- Sits on the bare conductor of a cable plug, between the cut insulation and a copper clamp. It stops the plug on the rim of the socket's contact cup. Datum: that rim; distances run backward.
- Conductor: up to 31 mm across.
- Copper clamp: bears on the front face from 32.7 to 48 across, inside the 55 mm cup.
- Silicone body: its tip, 80.5 across, ends 7 behind the rim and must close round the ring.
- Insulation: up to 54.5 across, cut to suit the ring's rear face.
- Assembly load: a hand press pushes 35 kN through the clamp; its fork supports the ring from behind, outside the insulation. The silicone body stands 12 further back meanwhile, and is slid up to the ring afterwards.
- Live at 24 kV, 200 kV impulse, next to silicone.
- 10,000 a year.

The press decides this ring. The clamp pushes at a mean radius of 20 mm and the fork supports at about 30, so the ring bends like a dished washer. At 10 mm thick, supported all round, the bore edge sees 6 × 35,000 × 10 / (2π × 15.8 × 10² × ln(34/15.8)) ≈ 276 MPa. Aluminium 6061-T6 typically yields near 275, but bar is guaranteed only to about 240, so no margin is left and the bore edge can yield. The whole section gives way only near 2π × 240 × 10² × 18.2 / (4 × 10) ≈ 69 kN, so the ring may keep a slight dish but won't collapse. An open-sided fork would overload the ring: the fork needs a closing gate, and the ring a press test.

The outside of 68 gives the fork a ledge about 5 mm wide beyond the insulation, and leaves 6 mm of silicone round the part that sinks in. Seven millimetres stand free and three sink into the silicone.

Outer edges are rounded to 1.5 because they are live. The 31.6 bore clears the thickest conductor by 0.3 a side. The ring is turned from hollow bar, then tinned, because bare aluminium against copper corrodes.

CAD program (CadQuery, mm):

```python
"""Thrust ring. Z = 0 is the rear face, on the insulation; Z runs forward to the front face, on the cup's rim, at 10."""

import cadquery as cq

CONDUCTOR_MAX = 31
THRUST_D, THRUST_SHOWN, THRUST_R = 68, 7, 1.5
THRUST_SUNK, THRUST_BORE = 3, CONDUCTOR_MAX + 0.6
EDGE = 0.3  # edge break on turned pieces
THRUST_H = THRUST_SUNK + THRUST_SHOWN

ring = (
    cq.Workplane("XY")
    .circle(THRUST_D / 2)
    .extrude(THRUST_H)
    .edges("%CIRCLE")
    .fillet(THRUST_R)
    .faces(">Z")
    .workplane()
    .hole(THRUST_BORE)
    .faces("<Z or >Z")
    .edges(cq.selectors.RadiusNthSelector(0))
    .chamfer(EDGE)
)

result = ring
```
